A thumb slide on the back of a hand-held dispenser locks and frees the disposable tip. Heights are from the body's foot, depths behind the tip's axis, in mm.

- Slides 10 up the body, with up to 15 N from the thumb of either hand.
- Runs on the body's rounded back: 34.8 wide, skin at depth 19.1.
- Joins a 1.5 thick cam plate inside the body, rear face at depth 14.1, by two 2 x 7 countersunk thread-forming screws at heights 10.2 and 15.8.
- The joint passes through a slot 4.9 wide, whose end at height 28 stops the slide. From height 9.9 up to 16.8 the opening is 8.8 wide, to let the tip's piston in; below 9.9 the body has no back wall, to let the tip's 24 wide flange in.
- When up, it must let a piston head 7 across enter from behind at heights 13.2 to 16.
- No more than 12 proud of the skin.
- Wiped with 70% ethanol; 10,000 a year.

The slide rubs on the body at every tip change, so I mould it in acetal, which runs dry on other plastics and stands ethanol.

Its outside is a saddle 20 mm long that rises to a hump about 10.5 mm proud, so the thumb can push from either side. The underside follows the body's back with a gap of 0.15 mm. It is a hollow shell, 1.4 mm thick at its ends and about 3 mm at the crest, because a solid hump would sink as it cools.

Two bosses 4.4 mm across pass through the slot and meet the cam plate directly, so the screws clamp plate to lever and not to the body. The upper boss reaches the slot's end at 15.8 + 10 + 2.2 = 28 mm and is the stop. A thin spine joins the bosses to the shell.

The lower end has a gate 8.8 mm wide. With the slide up, the gate's top edge is at height 16.8, so the 7 mm piston head passes with 0.9 mm on each side.

CAD program (CadQuery, mm):

```python
"""Locking lever, drawn in place with the slide down.

x = 0 is the body's foot and up is -x; z = 0 is the tip's axis and the back is -z.
"""

import cadquery as cq
from math import hypot, radians, tan

DRAFT = 1
LEAST_DRAFT = 0.6
BOSS = 4.4
PILOT = 1.6
BACK = -19
HALF_WIDTHS = [(-220, 18), (-145, 18), (-116, 16.6), (-104, 16.4), (-86, 18), (-55, 17.4), (20, 17.4)]
CROWNS = [(-220, 44), (-138, 50), (-128, 43), (-121, 27.2), (-104, 28.1), (-83, 29), (-55, 28.2), (20, 28.2)]
STATIONS = [*range(-206, -140, 13), *range(-134, -110, 5), *range(-107, -70, 8), *range(-64, 10, 14)]
FRONT_ARCH = [(1, 0), (0.92, 0.85), (0.92, 1), (0.85, 1.06)]  # poles of half a section, in half widths and heights
REAR_ARCH = [(1, 0), (0.98, 0.85), (1.04, 0.92), (0.7, 1.115)]
LEVER_RIM, LEVER_Y = -13.5, 15.5
LEVER_DEPTHS = [(-22, 8.4), (-18, 11.8), (-14, 15), (-10, 16), (-6, 14), (-2, 10.4)]
LEVER_SCREWS = [(-10.2, 0), (-15.8, 0)]
GATE_X = -6.8
GATE_Y = 4.4
CAM_LOW = -14.1


def block(xs, ys, z0, z1, draft):
    """A block that has the given plan at z0 and narrows toward z1."""
    lean = abs(z1 - z0) * tan(radians(draft))
    length, width = xs[1] - xs[0], ys[1] - ys[0]
    return (
        cq.Workplane("XY", origin=(sum(xs) / 2, sum(ys) / 2, z0))
        .rect(length, width)
        .workplane(offset=z1 - z0)
        .rect(length - 2 * lean, width - 2 * lean)
        .loft(ruled=True)
    )


def post(x, y, d, z0, z1, draft):
    """A round post or hole of diameter d at z0, which widens toward z1."""
    high = abs(z1 - z0)
    return cq.Solid.makeCone(
        d / 2, d / 2 + high * tan(radians(draft)), high, cq.Vector(x, y, z0), cq.Vector(0, 0, z1 - z0)
    )


def arch(x, half, high, poles, z=0):
    return cq.Edge.makeBezier(
        [cq.Vector(x, u * half, z + v * high) for u, v in poles + [(-u, v) for u, v in poles[::-1]]]
    )


def faired(rows, x, reach=5):
    """The size at x on straight lines between rows, with the corners faired over reach."""
    straight = lambda s: next(a + (b - a) * (s - p) / (q - p) for (p, a), (q, b) in zip(rows, rows[1:]) if s <= q)
    return sum(straight(x + reach * k / 10) for k in range(-10, 11)) / 21


def hull(inset=0.0):
    """The whole body, inset below its skin."""
    sections = []
    for x in STATIONS:
        half, slope = faired(HALF_WIDTHS, x, 8) - inset, (faired(CROWNS, x + 1) - faired(CROWNS, x - 1)) / 2
        front = arch(x, half, faired(CROWNS, x) - inset * hypot(1, slope), FRONT_ARCH)
        rear = arch(x, half, BACK + inset, REAR_ARCH)
        sections.append(cq.Wire.assembleEdges([front, rear]))
    return cq.Workplane(obj=cq.Solid.makeLoft(sections))


def saddle(inset=0.0):
    """The lever's body, inset below its skin."""
    rim = LEVER_RIM + inset / 2
    arches = [arch(x, LEVER_Y - inset, 1.7 * inset - deep, REAR_ARCH, rim) for x, deep in LEVER_DEPTHS]
    sections = [cq.Wire.assembleEdges([a, cq.Edge.makeLine(a.endPoint(), a.startPoint())]) for a in arches]
    return cq.Workplane(obj=cq.Solid.makeLoft(sections)).intersect(
        block((LEVER_DEPTHS[0][0] + inset, LEVER_DEPTHS[-1][0] - inset), (-20, 20), rim + 1, -35, 2)
    )


# Screw bosses on a spine, and the wall of the piston's gate
lever = block((-23, GATE_X), (-0.6, 0.6), BACK - 0.15, -32, -0.5).union(
    block((GATE_X - 1.4, 0), (-GATE_Y - 1.4, GATE_Y + 1.4), -16, -32, -DRAFT)
)
for x, y in LEVER_SCREWS:
    lever = lever.union(post(x, y, BOSS, CAM_LOW, -32, 0.5))

lever = lever.intersect(saddle(0.7)).union(saddle().cut(saddle(1.4))).cut(hull(-0.15))

for x, y in LEVER_SCREWS:
    lever = lever.union(post(x, y, BOSS, CAM_LOW, BACK - 1, 0.5))

lever = lever.cut(block((GATE_X, 2), (-GATE_Y, GATE_Y), -16, -32, -DRAFT))

for (x, y), floor in zip(LEVER_SCREWS, (-25, -23)):
    lever = lever.cut(post(x, y, PILOT - 0.15, floor, CAM_LOW, LEAST_DRAFT))

result = lever
```
